Top cover of a palm-sized drone with four ducted fans; 200,000 a year. Origin on the floor under the middle, x to the tail, z up, mm.
- Stands on the frame at z = 21.8, flush with its end walls at x = ±31.5 and y = ±25.5.
- Duct lips fill a radius of 21.15 round (±26.5, ±26.5). Propeller hubs there reach z = 27.3; in a flat upside-down fall the cover must land first.
- Four 1.4 mm tapping screws come from below at (±6, ±15), tips at z = 26.7.
- Two more hold the circuit board under the cover, heads 2.7 across at (-3.1, ±12), tops at z = 21.3.
- A lug on the frame, 1.2 wide and 2 high, stands 20.8 to 22.4 from the axis (26.5, 26.5), toward the middle. The cover must go on one way only.
- Sleeves of 4.8, which hold infrared emitters, leave each end wall, axes at z = 21.8.
- A 6 mm button at (20.8, 0) has a 7.6 flange that stops upward at z = 27.2, with a flat 3.3 from the button's axis on the tail side; it must not turn.
- Polished metallic blue; no fastener visible.

The look decides the material: ABS moulds with a polish and takes metallic paint well. The wall is 1 mm. The plan is a cross whose flanks keep a radius of 21.3 from the duct axes, 0.15 mm clear of the lips, with 1.5° of draft.

The crown is curved both ways and peaks at z = 29.8, which is 2.5 mm above the hubs, so it meets the floor first. Four 3 mm bosses with 1.1 mm pilots hang from it, and each screw reaches 4.9 mm into its boss.

A notch in the rim clears the frame's lug by 0.3 mm. Turned end for end, the cover stands on the lug and won't close. Half-round notches of 5 mm in the end walls fit over the sleeves.

The button's hole is 6.3 mm, with a thickened seat at z = 27.2 and a short rib beside it that stops the flange from turning. Nine blind grooves, 1 mm wide and 0.5 mm deep with rounded edges, pattern the top and leave 0.5 mm of wall under them. Slots right through would show the heads of the board's screws: the two along y = ±12.4 from straight above, and those along y = ±4.1 at a slant, from about 40° off the vertical.

The part in FreeCAD (millimetres):

```python
"""Canopy."""

import FreeCAD as App
import Part
from FreeCAD import Vector
from math import atan2, cos, degrees, radians, sin, tan

ROTOR = 26.5  # each rotor axis from the middle, in x and in y
CORNERS = [(-1, -1), (-1, 1), (1, 1), (1, -1)]  # front left, front right, rear right, rear left
ARM_X, ARM_Y = 31.5, 25.5  # the ends of the body's four arms
ARM_ENDS = [(0, ARM_X), (90, ARM_Y), (180, ARM_X), (270, ARM_Y)]  # heading, distance
SEAM_Z = 21.8  # the canopy's rim, and the axes of the outward emitters
DRAFT = 1
FINE_DRAFT = 0.75
LEAD_IN = 0.3
PP_WALL = 0.75
ABS_WALL = 0.9
INSIDE_R = 0.4  # the mouldings' inside corners
TRAY_R = 21.1
TROUGH_R = 22
NOTCH_D = 5
BODY_SCREWS = [(6 * sx, 15 * sy) for sx, sy in CORNERS]
SCREW_D = 1.4
SCREW_PILOT = 1.1
BOSS_D = 3
FLANK_R, CANOPY_DRAFT, CANOPY_WALL = 21.3, 1.5, 1
CROWN_X, CROWN_Z, CROWN_ALONG, CROWN_ACROSS = 4, 29.8, 150, 88
END_BEVEL, BEVEL_BLEND, CANOPY_EDGE = 0.9, 1.2, 0.5
KEY_W, KEY_H, KEY_PLAY = 1.2, 2, 0.3
SLOT_W, SLOT_DEPTH, SLOT_EDGE = 1, 0.5, 0.25  # blind, so that the board's screws don't show
SLOTS = [  # those of the right half, and the middle one
    [(-24.5, 2.7), (-9.3, 2.7), (-7.9, 4.1), (-1.3, 4.1), (1.5, 1.3)],
    [(-7.6, 12.4), (2.3, 12.4), (6.3, 8.4), (11.6, 8.4)],
    [(-4.2, 19.6), (4.2, 19.6)],
    [(13.8, 1.4), (17.3, 4.9)],
    [(4, 0), (11.1, 0)],
]
BUTTON_X = 20.8
BUTTON_D = 6
BUTTON_PLAY = 0.15
BUTTON_SEAT_Z = 27.2
BUTTON_SEAT_D = 8
BUTTON_FLAT = 3.3
ORIGIN = Vector(0, 0, 0)
X, Y, Z = Vector(1, 0, 0), Vector(0, 1, 0), Vector(0, 0, 1)


def lean(height, angle=DRAFT):
    """How far a drafted wall moves over a height."""
    return height * tan(radians(angle))


def polar(radius, angle):
    return Vector(radius * cos(radians(angle)), radius * sin(radians(angle)), 0)


def peg(d, z0, z1, draft=DRAFT):
    """A round peg, d across at z0, that narrows toward z1."""
    return Part.makeCone(d / 2, d / 2 - lean(z1 - z0, draft), z1 - z0, Vector(0, 0, z0))


def block(x0, x1, y0, y1, z0, z1, draft=0):
    """A block of the given plan at z0 that narrows toward z1."""
    t = lean(z1 - z0, draft)
    # a wedge narrows along y, so it is drawn lying down and then stood up
    wedge = Part.makeWedge(x0, z0, -y1, -y1 + t, x0 + t, x1, z1, -y0, -y0 - t, x1 - t)
    return wedge.rotated(ORIGIN, X, 90)


def rounded_room(room, mouth_z):
    """A room to be cut from a moulding, with every edge rounded but those of its mouth."""
    return room.makeFillet(INSIDE_R, [edge for edge in room.Edges if abs(edge.CenterOfMass.z - mouth_z) > INSIDE_R])


def shield_notches():
    notches = []
    for heading, end in ARM_ENDS:
        notch = Part.makeCylinder(NOTCH_D / 2, 2 * CANOPY_WALL, Vector(0, 0, end - 1.5 * CANOPY_WALL))
        notch = notch.rotated(ORIGIN, Y, 90).rotated(ORIGIN, Z, heading)
        notches.append(notch.translated(Vector(0, 0, SEAM_Z)))
    return notches


def canopy_key(play=0):
    """A lug on the canopy's seat at the rear right; with play, its notch in the rim. Turned end for end, the canopy stands on the lug."""
    key = block(TRAY_R - LEAD_IN, TROUGH_R + PP_WALL / 2 + play, -KEY_W / 2 - play, KEY_W / 2 + play, SEAM_Z, SEAM_Z + KEY_H + play, 3)
    return key.rotated(ORIGIN, Z, 225).translated(Vector(ROTOR, ROTOR, 0))


def crown_z(x, y):
    """Height of the canopy's top."""
    across = CROWN_ACROSS - (CROWN_ACROSS ** 2 - y ** 2) ** 0.5
    return CROWN_Z - CROWN_ALONG + ((CROWN_ALONG - across) ** 2 - (x - CROWN_X) ** 2) ** 0.5


def crown(inset):
    """All that lies under the canopy's doubly curved top, lowered by inset."""
    pivot = Vector(CROWN_X, 0, CROWN_Z - CROWN_ALONG)
    centre, sweep = Vector(CROWN_X, 0, CROWN_Z - CROWN_ACROSS), 20
    points = [polar(CROWN_ACROSS - inset, 90 + angle) for angle in (-sweep, 0, sweep)]
    arc = [centre + Vector(0, p.x, p.y) for p in points]
    base = Part.makePolygon([arc[2], Vector(CROWN_X, arc[2].y, 0), Vector(CROWN_X, arc[0].y, 0), arc[0]])
    profile = Part.Face(Part.Wire([Part.Arc(*arc).toShape()] + base.Edges))
    return profile.rotated(pivot, Y, -sweep).revolve(pivot, Y, 2 * sweep)


def canopy_body(inset=0):
    """The canopy as a solid, with bevelled arm ends. With an inset it is the room inside."""
    low = SEAM_Z - bool(inset)
    top = CROWN_Z + 1
    x, y = ARM_X - inset + lean(SEAM_Z - low, CANOPY_DRAFT), ARM_Y - inset + lean(SEAM_Z - low, CANOPY_DRAFT)
    r0, r1 = [FLANK_R + inset + lean(z - SEAM_Z, CANOPY_DRAFT) for z in (low, top)]
    solid = block(-x, x, -y, y, low, top, CANOPY_DRAFT)
    for sx, sy in CORNERS:
        solid = solid.cut(Part.makeCone(r0, r1, top - low, Vector(sx * ROTOR, sy * ROTOR, low)))
    solid = solid.common(crown(inset))
    for heading, end in ARM_ENDS:
        tip = polar(end, heading)
        knee = Vector(end, crown_z(tip.x, tip.y) - END_BEVEL, 0) - polar(inset, 45)
        wedge = [knee + polar(3, -45), knee + polar(3, -45) + polar(3, 45), knee + polar(4, 135) + polar(3, 45), knee + polar(4, 135)]
        points = [Vector(p.x, -ROTOR / 2, p.y) for p in wedge]
        prism = Part.Face(Part.makePolygon(points + points[:1])).extrude(Vector(0, ROTOR, 0))
        solid = solid.cut(prism.rotated(ORIGIN, Z, heading))
    return solid


def slot_outline(path):
    """The face of a slot along a path, with round ends and round outer corners."""
    r = SLOT_W / 2
    loop = [Vector(x, y, SEAM_Z) for x, y in path + path[-2:0:-1]]  # there and back, keeping to the right
    corners = []
    for before, at, after in zip(loop[-1:] + loop[:-1], loop, loop[1:] + loop[:1]):
        a, b = (at - before).normalize(), (after - at).normalize()
        right_a, right_b = Vector(a.y, -a.x, 0), Vector(b.y, -b.x, 0)
        if a.cross(b).z < -1e-6:  # an inner corner, sharp
            corners.append([at + (right_a + right_b) * (r / (1 + a.dot(b)))])
        else:
            corners.append([at + right_a * r, at + (a - b).normalize() * r, at + right_b * r])
    edges = []
    for corner, following in zip(corners, corners[1:] + corners[:1]):
        if len(corner) == 3:
            edges.append(Part.Arc(*corner).toShape())
        edges.append(Part.LineSegment(corner[-1], following[0]).toShape())
    return Part.Face(Part.Wire(edges))


def make_canopy():
    canopy = canopy_body()
    bevels = [face for face in canopy.Faces if isinstance(face.Surface, Part.Plane) and 0.5 < face.normalAt(0, 0).z < 0.9]
    canopy = canopy.makeFillet(BEVEL_BLEND, [edge for face in bevels for edge in sorted(face.Edges, key=lambda e: e.Length)[-2:]])
    flanks = [face for face in canopy.Faces if isinstance(face.Surface, Part.Cone)]
    canopy = canopy.makeFillet(CANOPY_EDGE, [edge for face in flanks for edge in face.Edges if edge.CenterOfMass.z > SEAM_Z + 0.1])
    canopy = canopy.cut(rounded_room(canopy_body(CANOPY_WALL), SEAM_Z - 1))

    # screw bosses, the button's seat and the rib that keeps it from turning
    inside = []
    for (x, y), (sx, sy) in zip(BODY_SCREWS, CORNERS):
        boss = peg(BOSS_D, SEAM_Z, CROWN_Z, -FINE_DRAFT)
        # the boss's seam lies within the flank's wall
        boss = boss.rotated(ORIGIN, Z, degrees(atan2(sy * ROTOR - y, sx * ROTOR - x)))
        inside.append(boss.translated(Vector(x, y, 0)))
    seat = peg(BUTTON_SEAT_D, BUTTON_SEAT_Z, CROWN_Z, -DRAFT)
    rib = block(BUTTON_FLAT + BUTTON_PLAY, BUTTON_FLAT + BUTTON_PLAY + ABS_WALL, -BUTTON_D / 2, BUTTON_D / 2, BUTTON_SEAT_Z - 2 * ABS_WALL, CROWN_Z)
    inside += [shape.translated(Vector(BUTTON_X, 0, 0)) for shape in (seat, rib)]
    inside = inside[0].multiFuse(inside[1:]).common(crown(CANOPY_WALL / 2))
    canopy = canopy.fuse(inside).removeSplitter()

    for x, y in BODY_SCREWS:
        top = crown_z(x, y) - CANOPY_WALL
        lead_in = Part.makeCone(SCREW_D / 2, SCREW_PILOT / 2, LEAD_IN, Vector(x, y, SEAM_Z))
        pilot = Part.makeCylinder(SCREW_PILOT / 2, top - SEAM_Z - LEAD_IN, Vector(x, y, SEAM_Z + LEAD_IN))
        canopy = canopy.cut(lead_in.fuse(pilot))
    canopy = canopy.cut(Part.makeCylinder(BUTTON_D / 2 + BUTTON_PLAY, CROWN_Z, Vector(BUTTON_X, 0, SEAM_Z)))

    floor = crown(SLOT_DEPTH)
    for path in SLOTS + [[(x, -y) for x, y in path] for path in SLOTS[:-1]]:
        canopy = canopy.cut(slot_outline(path).extrude(Vector(0, 0, CROWN_Z)).cut(floor))
    crown_face = max(canopy.Faces, key=lambda face: len(face.Wires))  # the top has the most openings
    openings = [wire for wire in crown_face.Wires if not wire.isSame(crown_face.OuterWire)]
    canopy = canopy.makeFillet(SLOT_EDGE, [edge for opening in openings for edge in opening.Edges])

    for notch in shield_notches():
        canopy = canopy.cut(notch)
    return canopy.cut(canopy_key(KEY_PLAY))


result = make_canopy()
Part.show(result)
```
